We need the lid of a small indoor quadcopter; it also closes the tops of the four arms. Datum: floor z = 0, body centre x = y = 0, nose toward -y.

- Lower hull and battery door: meet it at z = 20; 34.6 wide, y = -34 to 28.7.
- Screws: 1.4 x 5 tapping, from below, heads at z = 16.8. Four on the diagonals, 32.7 from centre, hull seats at 18.8; two at (±13.7, 1.5), seats at 17.75.
- Motor caps: radius 7.4, on the diagonals at 47.4, up to z = 24.3.
- Blades: sweep radius 28 about the same points, down to z = 30.
- Circuit board: top at z = 21.1.
- Two 1.2 mm leads lie in open slots at x = ±1.3, y = 19.85, slot tops at 23.3. They must not climb out.

A crash sends 15 N inward along one arm. The brand wants a raised cockpit. 100,000 a year, cheap.

A thin, curved lid at this volume is an injection moulding in ABS. The mould parts at the seam, z = 20, and the walls are 0.95 thick. The two tail nozzles at x = ±7.5 are hollowed from below, to leave about 0.95 at their sides and top: solid, they would be up to about 3.5 thick, show sink marks and hold up every shot while they cool. Their rear walls are 1.3, so that the hollows end at y = 28.4, over the battery door, which ends at 28.7. Toward the front the nozzles get too slim for a core. The hollows slope down and end there, and up to about 1.8 stays solid, where a faint sink mark may show.

Six spigots of 2.9 diameter hang below the seam and stand on the hull's seats. The screws end at z = 16.8 + 5 = 21.8, so they bite 3.0 mm in the arms and 4.05 mm beside the body. The pilot holes are 1.1.

The arm tops run out from the body as closed arches, so that with the hull's arms they form a box against the bump. They end in hollows about 0.1 clear of the motor caps at the seam.

The cockpit rises to z = 31.5, higher than the lowest blade edge, but it stands between the four discs. The deck under the blades stays below z = 26.

Over the lead slots a rib comes down to z = 23.5. That leaves 0.2 above the slots, too little for a 1.2 lead to escape.

The model, in CadQuery:

```python
"""Upper shell."""

import math
import cadquery as cq

MOTOR_XY = 33.5  # the motors stand on a square
MOTOR_R = MOTOR_XY * math.sqrt(2)
CORNERS = (-45, 225, 135, 45)  # front left, front right, rear right, rear left
SEAM = 20  # height at which the shells meet
WALL = 0.95
DRAFT, LEAST_DRAFT = 1.5, 0.6
SLOPE = math.tan(math.radians(DRAFT))
NOSE_PLAN = [(-34, 0.9), (-33.6, 2.2), (-32.5, 3.8), (-30, 5.7), (-27.5, 7)]
HULL_PLAN = [(-29, 4.5), (-26.5, 7.8), (-23, 11), (-19.5, 14), (-15, 16), (-10, 17), (0, 17.3), (10, 17.3), (14, 16.9), (19, 15.3), (23, 12.9), (26.5, 10.8), (30, 8.4)]
DECK = [(*p, h, 2.3) for p, h in zip(HULL_PLAN, (1.6, 2.4, 3.3, 4.2, 5, 5.6, 6, 6, 5.8, 5.2, 4.4, 3.5, 2.5))]
SPINE = [(*p, h, 2.2) for p, h in zip(NOSE_PLAN, (0.7, 1.2, 2, 3.1, 4))] + [
    (-20, 10, 6.4, 2.8), (-10, 12, 8.5, 3.1), (-2, 12.4, 9.1, 3.2), (10, 11.6, 8.5, 3.2), (20, 9.4, 6.5, 3.2), (26, 7.2, 4.7, 3.2), (31, 5.4, 2.8, 3.2)]
COCKPIT = [(-31.5, 1.8, 1.5, 2.2), (-29.5, 3.2, 3.3, 2.2), (-27.5, 4.4, 4.5, 2.3), (-24.5, 6.1, 5.9, 2.4), (-16, 9.5, 9.1, 2.6), (-10, 10.6, 10.7, 2.7), (-2, 10.9, 11.5, 2.8),
           (10, 9.8, 10.5, 2.8), (20, 7.5, 8, 3), (26, 6.1, 5.7, 3.2), (31, 4.8, 3.5, 3.2)]
NOZZLE_X = 7.5
NOZZLE = [(18, 0.7, 5, 2.6), (22, 1.3, 5.8, 2.6), (26, 2, 5.6, 3), (30.5, 2.2, 5.2, 3)]
NOZZLE_CORE = [(20, 1.5, 3.6, 2.6), (24, 1.6, 5.6, 2.8)] + NOZZLE[2:]  # the nozzle's hollow and the wall round it; in front its roof slopes up out of the deck's room
NOZZLE_REAR = 1.3  # the nozzle's rear wall, which ends the hollow over the battery door
DECK_END, NOZZLE_END, TAIL_LEAN = 28.7, 29.7, 2
ARM_PLAN = [(10.5, 5.6), (15, 5.4), (20, 4.3), (24, 3.7), (32, 3.3), (36, 3.3), (38.5, 3.7), (40.5, 4.4), (42.5, 5.2)]  # along the diagonal; it flares toward the motor cap
ARM_TOP = [(*p, h, 2.8) for p, h in zip(ARM_PLAN, (4.4, 4.7, 4.5, 4, 3.4, 3.1, 3, 3, 3))]
CAP = [(SEAM, 7.4, 13.9, 7.4), (22.4, 7.25, 13.6, 7.25), (23.6, 6.85, 12.9, 6.85), (24.3, 5.8, 11.4, 5.8)]
CAP_R, CAP_TOP = CAP[0][1], CAP[-1][0]
PILOT_D = 1.1
SHELL_SCREW = 5
TIP_ROOM = 0.6
SCREW_SEAT = 16.8
BOSS_TOP = SCREW_SEAT + WALL
SPIGOT_D = 2.9
ARM_SCREW_R = 32.7
ISLAND_SEAT = 18.8
BODY_SCREWS = [(side * 13.7, 1.5) for side in (1, -1)]
TAIL_SLOT_Y, TAIL_SLOT = 27.1, (8.6, 1.1)
AIR_HOLE_X, AIR_HOLE_Y, AIR_HOLE_D = 9.8, -6, 1.1  # beside the cockpit
BRIDGE_Y = (18.7, 21)  # the slots of the two leads lie between these
BOARD_T = 0.8
FLIGHT_Z = 20.3
FLIGHT_TOP = FLIGHT_Z + BOARD_T
POWER_PADS = [(1.3, 13.6), (-1.3, 13.6)]  # where the two leads are soldered to the circuit board, plus and minus; their slots lie in line with these pads
COMB_H = 2.2  # height of the slots' tops above the circuit board


def faired(rows, count, crowd=0):
    """Rows on curves that pass through the given ones and never overshoot them: at even steps, or crowded toward the ends, which keeps a long loft calm."""
    steps = [math.hypot(b[0] - a[0], max(abs(v - u) for u, v in zip(a[1:3], b[1:3]))) for a, b in zip(rows, rows[1:])]
    rates = [[(v - u) / h for u, v in zip(a, b)] for a, b, h in zip(rows, rows[1:], steps)]
    slopes = [rates[0], *([2 * p * q / (p + q) if p * q > 0 else 0 for p, q in zip(a, b)] for a, b in zip(rates, rates[1:])), rates[-1]]
    out = []
    for i in range(count):
        share = i / (count - 1)
        s, k = sum(steps) * ((1 - crowd) * share + crowd * math.sin(share * math.pi / 2) ** 2), 0
        while k < len(steps) - 1 and s > steps[k]:
            s, k = s - steps[k], k + 1
        t, h = s / steps[k], steps[k]
        out.append([(1 + 2 * t) * (1 - t) ** 2 * a + t * (1 - t) ** 2 * h * p + t * t * (3 - 2 * t) * b + t * t * (t - 1) * h * q
                    for a, b, p, q in zip(rows[k], rows[k + 1], slopes[k], slopes[k + 1])])
    return out


def inset(rows, wall, sizes):
    """The rows of the room behind a wall of even thickness; sizes are the columns that shrink."""
    fine = faired(rows, 300)
    shrunk = lambda at, i: min(r[i] - math.sqrt(wall ** 2 - (r[0] - at) ** 2) for r in fine if abs(r[0] - at) < wall)
    return [[shrunk(r[0], i) if i in sizes else v for i, v in enumerate(r)] for r in fine[::4] + fine[-1:]]


def arch(y, half, high, fullness, base, lean):
    """One section: an arch on a level line, whose legs lean in by the draft."""
    turns = [k * math.pi / 400 for k in range(401)]
    rise = [abs(math.sin(t)) ** (2 / fullness) if 0 < k < 400 else 0 for k, t in enumerate(turns)]
    lean = min(lean * high, 0.4 * half)
    fine = [cq.Vector((half - lean * r) * math.copysign(abs(math.cos(t)) ** (2 / fullness), math.cos(t)), y, base + high * r) for t, r in zip(turns, rise)]
    run = [0]
    for a, b in zip(fine, fine[1:]):
        run.append(run[-1] + (b - a).Length)
    points = [fine[0]]
    for k in range(1, 16):
        s = run[-1] * k / 16
        i = max(j for j, v in enumerate(run) if v <= s)
        points.append(fine[i] + (fine[i + 1] - fine[i]) * ((s - run[i]) / (run[i + 1] - run[i])))
    ends = [cq.Vector(-lean, 0, sign * high).normalized() * (run[-1] / 16) for sign in (1, -1)]
    curve = cq.Edge.makeSpline(points + [fine[-1]], tangents=ends, parameters=list(range(17)), scale=False)
    return cq.Wire.assembleEdges([curve, cq.Edge.makeLine(fine[-1], fine[0])])


def half_body(rows, wall=0):
    """A smooth body along y, above the seam. With a wall: its room, which reaches a little past the seam."""
    past = 0.3 * bool(wall)
    if wall:
        rows = [r for r in inset(rows, wall, (1, 2)) if rows[0][0] + wall <= r[0] <= rows[-1][0] - wall and min(r[1:3]) > 0.5]
    rows = faired(rows, 30 if rows[-1][0] - rows[0][0] > 40 else 24, 0.7)
    return cq.Solid.makeLoft([arch(y, half, high + past, n, SEAM - past, 1.5 * SLOPE) for y, half, high, n in rows])


def taper(d, z0, z1, draft):
    """An upright round of diameter d at z0, which narrows toward z1 by the draft."""
    far = d / 2 - abs(z1 - z0) * math.tan(math.radians(draft))
    (low, r_low), (high, r_high) = sorted([(z0, d / 2), (z1, far)])
    return cq.Solid.makeCone(r_low, r_high, high - low, cq.Vector(0, 0, low), cq.Vector(0, 0, 1))


def rod(d, z0, z1):
    return cq.Solid.makeCylinder(d / 2, z1 - z0, cq.Vector(0, 0, z0), cq.Vector(0, 0, 1))


def block(xs, ys, z0, z1, draft, corner=0):
    """A block with the given sides at z0, which narrows toward z1 by the draft."""
    outlines = []
    for less in (0, 2 * abs(z1 - z0) * math.tan(math.radians(draft))):
        outline = cq.Sketch().rect(xs[1] - xs[0] - less, ys[1] - ys[0] - less)
        if corner:
            outline = outline.vertices().fillet(corner)
        outlines.append(outline)
    near, far = outlines
    return (
        cq.Workplane("XY", origin=(sum(xs) / 2, sum(ys) / 2, z0))
        .placeSketch(near, far.moved(cq.Location(cq.Vector(0, 0, z1 - z0))))
        .loft(ruled=True)
    )


def about(size, middle=0):
    return middle - size / 2, middle + size / 2


def polar(radius, angle, z=0):
    return radius * math.cos(math.radians(angle)), radius * math.sin(math.radians(angle)), z


def placed(shape, places):
    """A copy of the shape at each place."""
    return cq.Workplane("XY").pushPoints(places).eachpoint(shape)


ARMS = [cq.Location(cq.Vector(0, 0, 0), cq.Vector(0, 0, 1), angle - 90) for angle in CORNERS]  # y runs out along the arm
PODS = [cq.Location(cq.Vector(*polar(MOTOR_R, angle)), cq.Vector(0, 0, 1), angle) for angle in CORNERS]  # x points outward
ARM_SCREWS = [polar(ARM_SCREW_R, angle)[:2] for angle in CORNERS]
NOZZLES = [(NOZZLE_X, 0), (-NOZZLE_X, 0)]
PILOT_TOP = SCREW_SEAT + SHELL_SCREW + TIP_ROOM


def behind(y, lean):
    """All that lies behind a tail face through y at the seam, whose top leans forward by that angle."""
    return (
        cq.Workplane("XY")
        .box(60, 30, 60, centered=(True, False, True))
        .rotate((0, 0, 0), (1, 0, 0), lean)
        .translate((0, y, SEAM))
    )


def spigot(tip):
    """The hanging end of a screw boss, which stands on the piece below."""
    return (
        cq.Workplane(obj=taper(SPIGOT_D, SEAM, tip, 1))
        .cut(rod(PILOT_D, tip, SEAM))
        .faces("<Z").edges().chamfer(0.15)
    )


def upper_outside():
    """The upper shell as a solid: deck, spine, cockpit, tail nozzles and the arms, which end against the motor caps."""
    return (
        cq.Workplane(obj=half_body(SPINE))
        .union(half_body(COCKPIT))
        .union(half_body(DECK))
        .cut(behind(DECK_END, TAIL_LEAN))
        .union(placed(half_body(NOZZLE), NOZZLES))
        .cut(behind(NOZZLE_END, TAIL_LEAN))
        .union(placed(half_body(ARM_TOP), ARMS))
        .cut(placed(taper(2 * CAP_R + 0.35, CAP_TOP, SEAM - 1, LEAST_DRAFT), PODS))
        .cut(block(about(TAIL_SLOT[0]), about(TAIL_SLOT[1], TAIL_SLOT_Y), SEAM + 7, SEAM + 2, LEAST_DRAFT, 0.4))
        .cut(placed(taper(AIR_HOLE_D + 0.1, SEAM + 10, SEAM + 4, LEAST_DRAFT), [(AIR_HOLE_X, AIR_HOLE_Y), (-AIR_HOLE_X, AIR_HOLE_Y)]))
    )


def upper_inside():
    """The room in the upper shell, with its screw bosses and the rib that keeps the two leads down in their slots."""
    arm_end = MOTOR_R - CAP_R - 0.1
    screws = ARM_SCREWS + BODY_SCREWS
    return (
        cq.Workplane(obj=half_body(SPINE, WALL))
        .union(half_body(COCKPIT, WALL))
        .union(half_body(DECK, WALL))
        .cut(behind(DECK_END - WALL, TAIL_LEAN))
        .union(placed(half_body(NOZZLE_CORE, WALL), NOZZLES))
        .cut(behind(NOZZLE_END - NOZZLE_REAR, TAIL_LEAN))
        .union(placed(half_body(ARM_TOP[:-2] + [(arm_end, *ARM_TOP[-3][1:])], WALL), ARMS))
        .cut(placed(taper(SPIGOT_D + 0.25, SEAM + 6, SEAM - 1, 1), screws))
        .union(placed(rod(PILOT_D, SEAM - 0.5, PILOT_TOP), screws))
        .cut(block(about(4 * POWER_PADS[0][0]), about(WALL + 0.1, sum(BRIDGE_Y) / 2), SEAM + 8, FLIGHT_TOP + COMB_H + 0.2, LEAST_DRAFT))
    )


result = (
    upper_outside()
    .cut(upper_inside())
    .union(placed(spigot(ISLAND_SEAT), ARM_SCREWS))
    .union(placed(spigot(BOSS_TOP), BODY_SCREWS))
)
```
